The levelling rods of a robot arm swing on four identical pivots that stand out from cast bosses, two of ductile iron and two of aluminium A356. Each pivot carries one bearing, 30 x 62 x 25 mm, and sees up to 11 kN across its axis, in either direction, at every stop.

Measure from the boss face. The bearing's middle stands 22.5 mm out. The boss is at least 69 mm across and offers an M24 thread, usable to 30 mm deep. The rod's eye begins 5 mm out; around the pivot it has a recess of 54 mm diameter that runs to the bearing, 10 mm out. Only the bearing's inner ring may be touched. A 40 mm washer with an M10 screw holds the ring from outside.

The pivot is fitted before the rod, with an ordinary spanner, and must not work loose. We need 2,400 a year.

One turned piece in 42CrMo4 does it: M24 thread, hexagon, collar and a ground 30 mm journal.

The 11 kN acts 22.5 mm from the boss, a moment of 248 N·m. The thread alone should not carry that in bending. The hexagon, 46 mm across flats, therefore seats on the boss. Taken as a ring of 46 by 24 mm (1,209 mm², section modulus 8,850 mm³), the seat stays closed with 248,000 x 1,209/8,850 = 34 kN of preload. But only friction keeps it from sliding under the 11 kN, and at a coefficient of 0.12 that takes 11/0.12 = 92 kN. So the stud is tightened to 110 kN, with about 450 N·m from an open-ended jaw on a torque wrench, and thread locker secures it. The 19.6 mm neck under the hexagon then bears 110,000/302 = 364 MPa, some 450 with the twist of tightening; 42CrMo4, quenched and tempered, yields at 650. In the aluminium bosses the 24 mm of engaged thread sees 110,000/1,583 = 69 MPa of shear; A356 bears about 95 in the T6 temper, which these bosses need.

At the journal's root the stress is 11,000 x 12.5/2,651 = 52 MPa. The load reverses at every stop, and in a sharp corner the peak would have no sure limit and could start a crack. So the root has a radius of 0.6 mm, which clears the bearing's 1 mm chamfer; the peak is then about 2.6 x 52 = 135 MPa, well below the steel's fatigue limit. The preload pulls hardest at the neck's root under the hexagon. That corner has a radius of 1 mm, which takes it to 21.6 mm across and so stays inside the 24 mm mouth of the boss's thread.

The hexagon is 8 mm high and its corners are turned to 52 mm, so it clears the eye's recess by 1 mm all round. A 42 mm collar then rises 2 mm more and bears on the inner ring; its clearance to the bearing's seal is to be checked. The journal ends 0.5 mm short of the bearing's face, so the washer clamps the ring and not the stud. An M10 thread 20 mm deep takes its screw.

CAD program (CadQuery, mm):

```python
"""Stud."""

from math import cos, pi
import cadquery as cq

LEAD_IN = 0.8
EYE_BEARING_BORE, EYE_BEARING_WIDTH = 30, 25  # BS2-2206-2RS
STUD_COLLAR_D, STUD_COLLAR_TOP = 42, 10
STUD_HEXAGON_D, STUD_HEXAGON_WIDTH = 52, 8
STUD_FLATS, STUD_M, STUD_THREAD = 46, 24, 30
JOURNAL_ROOT, NECK_ROOT = 0.6, 1  # root radii: one clears the bearing's 1 mm chamfer, the other the mouth of the boss's thread
STUD_END = STUD_COLLAR_TOP + EYE_BEARING_WIDTH - 0.5
TAP_D, TAP_PITCH, TAP_DEPTH = 10, 1.5, 20

thread_r = STUD_M / 2
neck_r = (STUD_M - 4.4) / 2
hexagon_r = STUD_HEXAGON_D / 2
collar_r = STUD_COLLAR_D / 2
journal_r = EYE_BEARING_BORE / 2

# Half the section of the turned piece; sharp edges are broken.
blank = (
    cq.Workplane("XZ")
    .moveTo(0, -STUD_THREAD)
    # thread
    .lineTo(thread_r - LEAD_IN, -STUD_THREAD)
    .lineTo(thread_r, -STUD_THREAD + LEAD_IN)
    .lineTo(thread_r, -6 - LEAD_IN)
    .lineTo(thread_r - LEAD_IN, -6)
    # neck
    .lineTo(neck_r, -6)
    .lineTo(neck_r, -NECK_ROOT)
    .tangentArcPoint((NECK_ROOT, NECK_ROOT))
    # hexagon
    .lineTo(hexagon_r - LEAD_IN, 0)
    .lineTo(hexagon_r, LEAD_IN)
    .lineTo(hexagon_r, STUD_HEXAGON_WIDTH - LEAD_IN)
    .lineTo(hexagon_r - LEAD_IN, STUD_HEXAGON_WIDTH)
    # collar
    .lineTo(collar_r, STUD_HEXAGON_WIDTH)
    .lineTo(collar_r, STUD_COLLAR_TOP - LEAD_IN)
    .lineTo(collar_r - LEAD_IN, STUD_COLLAR_TOP)
    # journal
    .lineTo(journal_r + JOURNAL_ROOT, STUD_COLLAR_TOP)
    .tangentArcPoint((-JOURNAL_ROOT, JOURNAL_ROOT))
    .lineTo(journal_r, STUD_END - LEAD_IN)
    .lineTo(journal_r - LEAD_IN, STUD_END)
    .lineTo(0, STUD_END)
    .close()
    .revolve(360, (0, 0, 0), (0, 1, 0))
)

# Tapped hole: the thread, then its core drilled two pitches deeper
blank = blank.faces(">Z").workplane().hole(TAP_D, TAP_DEPTH)
blank = blank.faces(">Z").workplane().hole(TAP_D - TAP_PITCH, TAP_DEPTH + 2 * TAP_PITCH)

hexagon = (
    cq.Workplane("XY")
    .polygon(6, STUD_FLATS / cos(pi / 6))
    .extrude(STUD_THREAD + STUD_END, both=True)
)

result = blank.intersect(hexagon)
```
